- Middle body of a servomotor. It holds the stator, joins two end shields and passes the heat on.
- Datum: shaft axis; angles seen from the rear.
- Stator stack: 118.1 diameter, 80 long, with twelve flats 0.2 deep and 9.7 wide for adhesive. It needs a stop at its front end.
- Shield spigots, each 8.5 long with an O-ring: 116.92 in front, 117.92 behind.
- Four M6 tie screws run the whole length on a 132 circle, the first at 60°.
- A 4 mm dowel is held in each end at 210°, radius 66, 6 deep.
- Room: 130 square. At the four corners, washers of the flange screws pass 64.5 from the axis.
- Loads: 19.3 N m peak from the stator; about 140 W of heat; up to 100 °C.
- 3,000 a year, in a splashed machine.

Everything outside the bore but the dowel holes runs straight through, so an extruded section gives the shape and the tie holes in one go. 6063-T6 extrudes well and conducts heat. Only the bore, the end faces and the dowel holes are machined.

The section is a cross, 130 mm over its flats, with the tie screws in the lobes and recesses at the corners for the washers. The tie holes are 7 mm because an extruded hole strays from the turned bore. They leave 3.5 mm to the bore and 4.3 mm to the outside. A bead in each recess raises the thinnest wall from 2.6 to about 3.3 mm.

The seat is 118 mm, so the stack shrinks in by 0.1. At about 94 °C that grip is gone, and adhesive on the flats carries the torque at 0.04 MPa. A step down to 117 mm, 9 mm from the front, stops the stack. The length is 98 mm: the stack plus 9 mm for each spigot.

CAD program (CadQuery, mm):

```python
"""Housing."""

import math
import cadquery as cq

FRAME = 130
LOBE = 41.5  # half width of each arm of the cross
LOBE_R = 4
RECESS_R = 7
BEAD_R, BEAD_AT = 3, 60.3  # the bead along each corner recess of the housing
FRONT_L = 35
HOUSING_L = 98
X_HOUSING = FRONT_L
PRESS = 0.02
FRONT_SPIGOT_D = 117
REAR_SPIGOT_D = 118
TIE_PCD = 132
TIE_ANGLE = 60
TIE_WAY_D = 7  # ISO 273 coarse: the housing's holes stay as extruded, and stray from its turned bore
DOWEL_D = 4
DOWEL_ANGLE = 210
DOWEL_HOLE = 8
STATOR_D = REAR_SPIGOT_D
STACK_L = 80
X_STACK = X_HOUSING + (HOUSING_L - STACK_L) / 2


def polar(r, angle):
    return r * math.cos(math.radians(angle)), r * math.sin(math.radians(angle))


def ring_of(pcd, count, first):
    return [polar(pcd / 2, first + k * 360 / count) for k in range(count)]


def slope(angle):
    return math.tan(math.radians(angle))


def turned(corners):
    """A half section (r, z), revolved about z."""
    return cq.Workplane("XZ").polyline(corners).close().revolve(360, (0, 0), (0, 1))


def blind_hole(d, depth):
    """A drilled hole from z = 0 downward, with the drill's point."""
    return turned([(0, 0), (d / 2, 0), (d / 2, -depth), (0, -depth - d / 2 * slope(20))])


TIE_HOLES = ring_of(TIE_PCD, 4, TIE_ANGLE)
DOWEL_AT = polar(TIE_PCD / 2, DOWEL_ANGLE)
HOUSING_BORES = [
    (STATOR_D / 2 + 0.4, HOUSING_L), (STATOR_D / 2, HOUSING_L - 1), (STATOR_D / 2, X_STACK - X_HOUSING),
    (FRONT_SPIGOT_D / 2, X_STACK - X_HOUSING), (FRONT_SPIGOT_D / 2, 1), (FRONT_SPIGOT_D / 2 + 0.4, 0),
]


def is_bead_root(v):
    """Whether a vertex is where a bead meets its recess."""
    on_bead = abs(math.dist((abs(v.X), abs(v.Y)), polar(BEAD_AT, 45)) - BEAD_R) < 0.01
    return on_bead and abs(abs(v.X) - abs(v.Y)) > 1


def housing_section():
    """The outside of the extrusion."""
    inner = LOBE + 0.5
    return (
        cq.Sketch()
        .rect(FRAME, 2 * LOBE)
        .rect(2 * LOBE, FRAME)
        .clean()
        .vertices(">X or <X or >Y or <Y")
        .fillet(LOBE_R)
        .reset()
        .vertices(cq.selectors.BoxSelector((-inner, -inner, -1), (inner, inner, 1)))
        .fillet(RECESS_R)
        .reset()
        .parray(BEAD_AT, 45, 360, 4)
        .circle(BEAD_R)
        .reset()
        .clean()
        .vertices()
        .filter(is_bead_root)
        .fillet(1)
        .reset()
    )


dowel_hole = blind_hole(DOWEL_D - PRESS, DOWEL_HOLE)

housing = (
    cq.Workplane("XY")
    .placeSketch(housing_section())
    .extrude(HOUSING_L)
    .cut(turned([(0, HOUSING_L), *HOUSING_BORES, (0, 0)]))
    .cut(cq.Workplane("XY").pushPoints(TIE_HOLES).circle(TIE_WAY_D / 2).extrude(HOUSING_L))
    .cut(dowel_hole.translate((*DOWEL_AT, HOUSING_L)))
    .cut(dowel_hole.rotate((0, 0, 0), (1, 0, 0), 180).translate((*DOWEL_AT, 0)))
)

result = housing
```
